A stove's air knob sits on a 7 mm rod that slides front to back. This part links the rod to a damper that turns on a pivot beside it.

Datum: the rod's axis, and the inner face of the stove's front plate. Position given with the knob pulled out.

- The damper's tail carries a 5 mm upright pin, 71.9 mm to the left of the rod and 15.2 mm behind the plate.
- As the rod slides in by 27.8 mm, the pin follows and moves 4.4 mm towards the rod.
- The tail's underside is 3.5 mm above the top of the rod.
- The part also limits the stroke: it meets the front plate one way and, the other way, a guide whose face is 67.8 mm behind the plate.
- If the damper sticks, someone may push or pull with 150 N.
- Warm, dusty air; 2,000 a year.

Only 3.5 mm lies between rod and tail, so the arm is a flat plate of 3 mm mild steel S235, laser cut. It is welded on top of the rod and zinc plated with it.

The foot along the rod is 40 mm long: 67.8 between the stops less the 27.8 stroke. Its ends are the stops, so no further piece is needed. It is 16 mm wide, to strike plate and guide on both sides of the rod.

The arm itself is 20 mm wide. A stuck damper bends it with 150 N × 72 mm, and 10,800 / 200 mm³ gives 54 MPa.

The pin moves sideways by 4.4 mm, so it runs in a slot across the stroke. The slot is 5.3 mm wide, and its end centres are 8 mm apart, which leaves about 2 mm beyond the pin's path at each end.

The part in FreeCAD (millimetres):

```python
"""Air arm. Its foot stops on the front plate and on the guide, and is welded at its rear half, where the rod bends least."""

import FreeCAD as App
import Part
from FreeCAD import Vector
from math import cos, radians, sin

PLATE = 5
STRAP = 3
ROD_X = 307.5
PIVOT = (150, 48)
TAIL = 90
TAIL_W = 20
SWING = 18
ARM_FOOT = 40
LINK_HOLE = 5.3
STROKE = TAIL * sin(radians(SWING))
LINK = (PIVOT[0] + TAIL * cos(radians(SWING)), PIVOT[1] - STROKE)


def span(x0, x1, y0, y1, r):
    """A strap by its edges, with rounded corners."""
    strap = Part.makeBox(x1 - x0, y1 - y0, STRAP, Vector(x0, y0, 0))
    corners = [e for e in strap.Edges if e.BoundBox.ZLength > STRAP / 2]
    return strap.makeFillet(r, corners)


def slot2d(cx, cy, length, width):
    """A slot along X, by its overall length and its width."""
    r = width / 2
    h = length / 2 - r
    a = Vector(cx - h, cy - r, 0)
    b = Vector(cx + h, cy - r, 0)
    c = Vector(cx + h, cy + r, 0)
    d = Vector(cx - h, cy + r, 0)
    wire = Part.Wire([
        Part.LineSegment(a, b).toShape(),
        Part.Arc(b, Vector(cx + h + r, cy, 0), c).toShape(),
        Part.LineSegment(c, d).toShape(),
        Part.Arc(d, Vector(cx - h - r, cy, 0), a).toShape(),
    ])
    return Part.Face(wire)


x, y = LINK[0] - ROD_X, LINK[1] - PLATE
foot = span(-8, 8, 0, ARM_FOOT, 2)
tail = span(x - 12, 0, y - TAIL_W / 2, y + TAIL_W / 2, 3)
slot = slot2d(x + 2, y, 8 + LINK_HOLE, LINK_HOLE).extrude(Vector(0, 0, STRAP))

result = foot.fuse(tail).cut(slot).removeSplitter()
Part.show(result)
```
